The outer arm of a manipulator hangs under a bearing housing and swings about a vertical axis. This part joins the two. Heights are from the housing's lower face.

- Arm: a steel sleeve of 72 mm bore, from −142 to −26. It must never slip down or turn on the part.
- Shaft seal: runs on 70 mm, from 0 to +10.
- Two taper roller bearings, 60 mm bore and 23 mm wide. Their inner rings' outer faces lie at +15 and +140.
- Above them an M60 × 2 slotted nut, 11 mm high, with a tab washer that needs a slot 8 wide and 3 deep. Nothing may pass +160.
- The part goes in from below. Fitters must be able to slide it out of the bearings by hand.
- Bending moment 3.6 kN m; swing 138° each way.
- 150 a year; the maker cannot harden steel.

The full moment passes the 60 mm seat where it meets its shoulder: 3.6 kN m there is about 170 MPa, before the corner raises it. That calls for 42CrMo4, bought already quenched and tempered, with a 1 mm radius in the corner.

The part is turned, then ground where it fits. The arm's seat is 72.08 mm, a 0.08 mm press in the sleeve, with a short ramp to lead it in. An 80 mm head, 8 mm thick, sits under the sleeve, so the arm rests on metal even if the press fit were to slip.

Above comes a 70 mm land for the seal. The bearing seats are 59.97 mm, so the inner rings slide on and off by hand while the nut sets them. Between the seats the shaft is 0.6 mm slimmer, which saves grinding and eases removal. The thread ends at +157, with an 8 × 3 mm keyway for the washer.

CAD program (CadQuery, mm):

```python
"""Elbow spindle."""

import cadquery as cq

LEAD_IN = 1
JOINT_BEARING = (60, 95, 23, 23, 17.5, 8.2, 25)  # 32012
SHOULDER_R = 1
JOINT_SEAL = (70, 95, 10)
KEYWAY_L = 28
KEYWAY = (8, 3)
SEAT_PLAY = 0.03  # cone seats g6, as in a wheel hub: the arm's moment stands still on the cones, and they go on, are set and come off by hand
SEAT_RELIEF, THREAD_RELIEF = 0.6, (3.4, 4)  # the relief's diameter is so much less, and its width
JOINT_CUPS, JOINT_END = (38, 117), 157  # the cups' shoulders and the spindle's end
ELBOW_Z = 2516
SLEEVE_BORE = 72
SLEEVE_Z = 2374
SLEEVE_L = 116
SPINDLE_HEAD = (80, 8)
PRESS = 0.08


def rims(piece, *places):
    """The round edges about z at each (diameter, z)."""
    return piece.edges("%CIRCLE").filter(
        lambda e: any(abs(e.radius() - d / 2) < 1e-3 and abs(e.Center().z - z) < 1e-3 for d, z in places)
    )


def keyway(d, end):
    """The slot for a tab washer, from a spindle's end inward."""
    wide, deep = KEYWAY
    return (
        cq.Workplane("YZ", origin=(d / 2 - deep, 0, end))
        .slot2D(2 * KEYWAY_L, wide, 90)
        .extrude(2 * deep)
    )


JOINT_SHOULDER, JOINT_THREAD_Z, SLEEVE_RAMP = JOINT_CUPS[0] - JOINT_BEARING[2], JOINT_CUPS[1] + JOINT_BEARING[2], 2


def make_elbow_spindle():
    seat = SLEEVE_Z - ELBOW_Z
    head_end, sleeve_end = seat - SPINDLE_HEAD[1], seat + SLEEVE_L
    d, cone = JOINT_BEARING[0], JOINT_BEARING[3]
    cone_seat, groove = d - SEAT_PLAY, d - THREAD_RELIEF[0]
    slim = cone_seat - SEAT_RELIEF
    relief_end = JOINT_THREAD_Z - THREAD_RELIEF[1]

    # diameters and places, from the head to the threaded end
    line = [
        (0, head_end),
        (SPINDLE_HEAD[0], head_end),
        (SPINDLE_HEAD[0], seat),
        (SLEEVE_BORE + PRESS, seat),
        (SLEEVE_BORE + PRESS, sleeve_end - SLEEVE_RAMP),
        (JOINT_SEAL[0] + 0.3, sleeve_end),  # leads into the sleeve; the step is the grinding wheel's
        (JOINT_SEAL[0], sleeve_end),
        (JOINT_SEAL[0], JOINT_SHOULDER),
        (cone_seat, JOINT_SHOULDER),
        (cone_seat, JOINT_SHOULDER + cone),
        (slim, JOINT_SHOULDER + cone + 2),
        (slim, JOINT_THREAD_Z - cone - 2),
        (cone_seat, JOINT_THREAD_Z - cone),
        (cone_seat, relief_end),
        (groove, relief_end),
        (groove, JOINT_THREAD_Z),
        (d, JOINT_THREAD_Z),
        (d, JOINT_END),
        (0, JOINT_END),
    ]
    spindle = (
        cq.Workplane("XZ")
        .polyline([(size / 2, z) for size, z in line])
        .close()
        .revolve(360, (0, 0, 0), (0, 1, 0))
    )
    spindle = rims(spindle, (cone_seat, JOINT_SHOULDER)).fillet(SHOULDER_R)
    spindle = rims(spindle, (d, JOINT_END)).chamfer(1.5)
    spindle = rims(spindle, (cone_seat, relief_end)).chamfer(0.3)
    spindle = rims(spindle, (SPINDLE_HEAD[0], head_end), (JOINT_SEAL[0], JOINT_SHOULDER)).chamfer(LEAD_IN)
    return spindle.cut(keyway(d, JOINT_END))


result = make_elbow_spindle()
```
